We need the joint inside the upper rim of the projector's sheet steel body, where the cast head is screwed on. Take the datum at the centre of the body's rear half round, level with the rim; y points back.

The 1.5 mm wall has an inside radius of 218.5 at the back and straight sides. The rim is level to y = −87, then falls forward at 16 degrees. It ends in another 218.5 half round, centred 174 down the slope. The head sits flush on this rim.

The head has six M6 threads. Two are at x ±159, y +133. The others lie on the slope, measured from the front centre: x ±207.5, 30 uphill, and x ±103.8, 180 downhill. Screws come from below. A person may push the head sideways with 200 N, 600 above the joint. The middle stays open for light and wiring. 150 a year.

The head needs a flat seat that follows the rim round and over its 16 degree break. I make it as one ring of 4 mm S235 steel, laser cut and bent once across both sides, with an inside radius of 5. Steel can be welded straight to the shell, and a single bend needs no forming tool.

The ring is 22 wide. Its screw circle then runs down the middle, 11 from the wall, and a 10 mm M6 head still leaves 6 beside it for the weld. The six holes are 6.6, which allows for some shift in welding.

The push makes 200 × 0.6 = 120 Nm. Across the 415 between the side screws that is about 290 N, small for M6 even without help from the head's weight. The top face lies level with the shell's rim, so the head bears on both.

The model, in FreeCAD:

```python
"""Top flange. The origin lies 975 below the brief's datum and 15 in front of it; z points up."""

import FreeCAD as App
import Part
from FreeCAD import Vector
from math import cos, radians, sin, tan

CLEAR = {3: 3.4, 4: 4.5, 5: 5.5, 6: 6.6, 8: 9, 10: 11}  # holes for metric screws


def around(r, angles):
    return [(r * cos(radians(a)), r * sin(radians(a))) for a in angles]


BODY_R, BACK_Y, FRONT_Y, LEAN, FRONT_L = 220, 15, -5, 16, 850
SEAT_Z = 110
SEAM_Z = 975
SHEET = 1.5
FLANGE_T = 4
FLANGE_W = 22
FLANGE_BEND = 5
RIM_Y = FRONT_Y - FRONT_L * sin(radians(LEAN))
RIM_Z = SEAT_Z + FRONT_L * cos(radians(LEAN))
KINK_Y = RIM_Y + (SEAM_Z - RIM_Z) / tan(radians(LEAN))
RIM_R = BODY_R - SHEET - FLANGE_W / 2

BACK = App.Placement(Vector(0, BACK_Y, SEAM_Z), App.Rotation())
RIM = App.Placement(Vector(0, RIM_Y, RIM_Z), App.Rotation(Vector(1, 0, 0), LEAN))
BACK_SCREWS = around(RIM_R, (40, 140))
RIM_SCREWS = [(-RIM_R, 30), (RIM_R, 30)] + around(RIM_R, (240, 300))


def half_ring(plane, way):
    """Half of the flange's ring, on the +y (way = 1) or -y (way = -1) side of the plane's x axis."""
    inner, outer = BODY_R - SHEET - FLANGE_W, BODY_R - SHEET
    wire = Part.Wire([
        Part.Arc(Vector(outer, 0, 0), Vector(0, way * outer, 0), Vector(-outer, 0, 0)).toShape(),
        Part.LineSegment(Vector(-outer, 0, 0), Vector(-inner, 0, 0)).toShape(),
        Part.Arc(Vector(-inner, 0, 0), Vector(0, way * inner, 0), Vector(inner, 0, 0)).toShape(),
        Part.LineSegment(Vector(inner, 0, 0), Vector(outer, 0, 0)).toShape(),
    ])
    ring = Part.Face(wire).extrude(Vector(0, 0, -FLANGE_T))
    ring.Placement = plane
    return ring


def holes(plane, points, d, depth):
    down = plane.Rotation.multVec(Vector(0, 0, -1))
    return [
        Part.makeCylinder(d / 2, depth, plane.multVec(Vector(x, y, 0)), down)
        for x, y in points
    ]


def fillet_nearest(shape, point, r):
    edge = min(shape.Edges, key=lambda e: e.CenterOfMass.distanceToPoint(point))
    return shape.makeFillet(r, [edge])


# the straight side strip, bent at the kink
low_kink = KINK_Y + FLANGE_T * tan(radians(LEAN / 2))
low_rim = (
    RIM_Y + FLANGE_T * sin(radians(LEAN)),
    RIM_Z - FLANGE_T * cos(radians(LEAN)),
)
profile = [
    (BACK_Y, SEAM_Z),
    (KINK_Y, SEAM_Z),
    (RIM_Y, RIM_Z),
    low_rim,
    (low_kink, SEAM_Z - FLANGE_T),
    (BACK_Y, SEAM_Z - FLANGE_T),
]
outline = Part.makePolygon(
    [Vector(RIM_R - FLANGE_W / 2, y, z) for y, z in profile + profile[:1]]
)
side = Part.Face(outline).extrude(Vector(FLANGE_W, 0, 0))
side = fillet_nearest(side, Vector(RIM_R, KINK_Y, SEAM_Z), FLANGE_BEND + FLANGE_T)
side = fillet_nearest(side, Vector(RIM_R, low_kink, SEAM_Z - FLANGE_T), FLANGE_BEND)

flange = half_ring(BACK, 1).multiFuse([
    side,
    side.mirror(Vector(0, 0, 0), Vector(1, 0, 0)),
    half_ring(RIM, -1),
]).removeSplitter()
for hole in (
    holes(BACK, BACK_SCREWS, CLEAR[6], FLANGE_T)
    + holes(RIM, RIM_SCREWS, CLEAR[6], FLANGE_T)
):
    flange = flange.cut(hole)

result = flange
Part.show(result)
```
